- The hidden face of a flat armchair side: one of two faces glued to a 12 mm honeycomb core.
- Datum: the panel's middle, x to the rear, y up.
- A metal edge band surrounds it; inside, the band measures 944 x 594 mm with corners of 92 mm radius.
- An upright lamp housing, 341 x 42 mm with round ends, passes through the middle. Its flange, 372 x 58 mm, is glued to this face.
- M8 studs pass through to threaded inserts of 20 mm in the core, at (-370, 273), (-90, 273), (265.6, 273), (-238.5, -32.1), (400.3, 7), (409, -135.3), (-434, -25) and (434, -175). Shoulders of 20 mm bear round them.
- Two armrest ledges glued along the top bring 360 N down.
- Rain and splashes. 240 a year, for both sides.

In a sandwich the faces carry the bending and their distance gives the stiffness. Two 1 mm sheets, 13 mm apart between their middles, are over a hundred times as stiff as a single 2 mm sheet of the same weight. So 1 mm of 5052 is enough, and it stands up to rain.

The outline fills the edge band, so the band hides the cut edge. The lamp opening is 341.5 x 42.5 mm, a quarter of a millimetre clear all round, and the lamp's flange covers that gap.

The eight stud holes are 9 mm: wide enough for an M8 stud and some error in gluing, yet much smaller than the 20 mm insert and shoulder. Each joint thus clamps the skin, and the core is not crushed.

Laser cutting makes outline, slot and holes in one setting, without a tool. The sheet is flat, so turned over it serves the other side of the chair. It is anodised before bonding, as the glue and core would not stand the bath.

CAD program (build123d, mm):

```python
"""Inner skin."""

import math
from build123d import *

RAKE = 3.5
PANEL_Z = 410  # middle of the panel above the floor
PANEL_L, PANEL_H, PANEL_R = 950, 600, 95
SKIN_T = 1
TRIM_T = 3
WALL_L = 888
WALL_TOP = 283
PAD_END = -40
GUARD_END = -190  # lower rear end of the metal strip under the armrest's padding; PAD_END is its front one
LEATHER_T = 1
TOP_RAIL_H = 20
PILLAR_D = 20
LAMP_L, LAMP_W = 327, 28  # the lit window
LAMP_SEAT = 3.5
LAMP_RIM = 3.5
TUBE = 25
RAIL_Z = 392.5
POSTS_Y = (-240, -5, 400)
LOW_BOLT_Z = 250
BACK_LEAN = 20
BACK_TOP = (335, 852)
CLEAR = {3: 3.4, 4: 4.5, 5: 5.5, 6: 6.6, 8: 9}


def polar(length, degrees, start=(0, 0)):
    return (start[0] + length * math.cos(math.radians(degrees)), start[1] + length * math.sin(math.radians(degrees)))


def swung(point, degrees, origin=(0, 0)):
    """A point of a frame that is turned by degrees and lies at origin."""
    return polar(point[1], degrees + 90, polar(point[0], degrees, origin))


def raked(y, z):
    """A point of the body side, as (y, z) of the chair."""
    return swung((y, z), -RAKE, (0, PANEL_Z))


def on_side(y, z):
    """A point of the chair, as seen from the middle of the panel."""
    return swung((y, z - PANEL_Z), RAKE)


def on_back(down, behind=0):
    """A point so far down the backrest's rear face and so far behind it."""
    return swung((behind, -down), -BACK_LEAN, BACK_TOP)


def crossing(a, a_degrees, b, b_degrees):
    """Where two lines meet."""
    along = swung((b[0] - a[0], b[1] - a[1]), -b_degrees)[1] / math.sin(math.radians(a_degrees - b_degrees))
    return polar(along, a_degrees, a)


TOP_RAIL_Z = WALL_TOP - TOP_RAIL_H / 2
BACK_BOLT = crossing(raked(0, TOP_RAIL_Z), -RAKE, on_back(0, LEATHER_T + TUBE / 2), 90 - BACK_LEAN)
TOP_PILLARS = [raked(-370, TOP_RAIL_Z), raked(-90, TOP_RAIL_Z)]
CHASSIS_BOLTS = [(POSTS_Y[0], RAIL_Z), (POSTS_Y[2], RAIL_Z), (POSTS_Y[2], LOW_BOLT_Z), BACK_BOLT]
END_PILLARS = [raked(PILLAR_D / 2 - WALL_L / 2, PAD_END + 15), raked(WALL_L / 2 - PILLAR_D / 2, GUARD_END + 15)]  # 15 above both ends of that strip
PILLARS = TOP_PILLARS + CHASSIS_BOLTS + END_PILLARS


def lamp_slot(more):
    with BuildSketch() as sketch:
        SlotOverall(LAMP_L + 2 * more, LAMP_W + 2 * more)
    return sketch.sketch


t = SKIN_T
hole = CLEAR[8]

with BuildPart() as sheet:
    with BuildSketch():
        RectangleRounded(PANEL_L - 2 * TRIM_T, PANEL_H - 2 * TRIM_T, PANEL_R - TRIM_T)
        add(lamp_slot(LAMP_SEAT + LAMP_RIM + 0.25), rotation=90, mode=Mode.SUBTRACT)
        if hole:
            with Locations(*(on_side(*at) for at in PILLARS)):
                Circle(hole / 2, mode=Mode.SUBTRACT)
    extrude(amount=t)

result = sheet.part
```
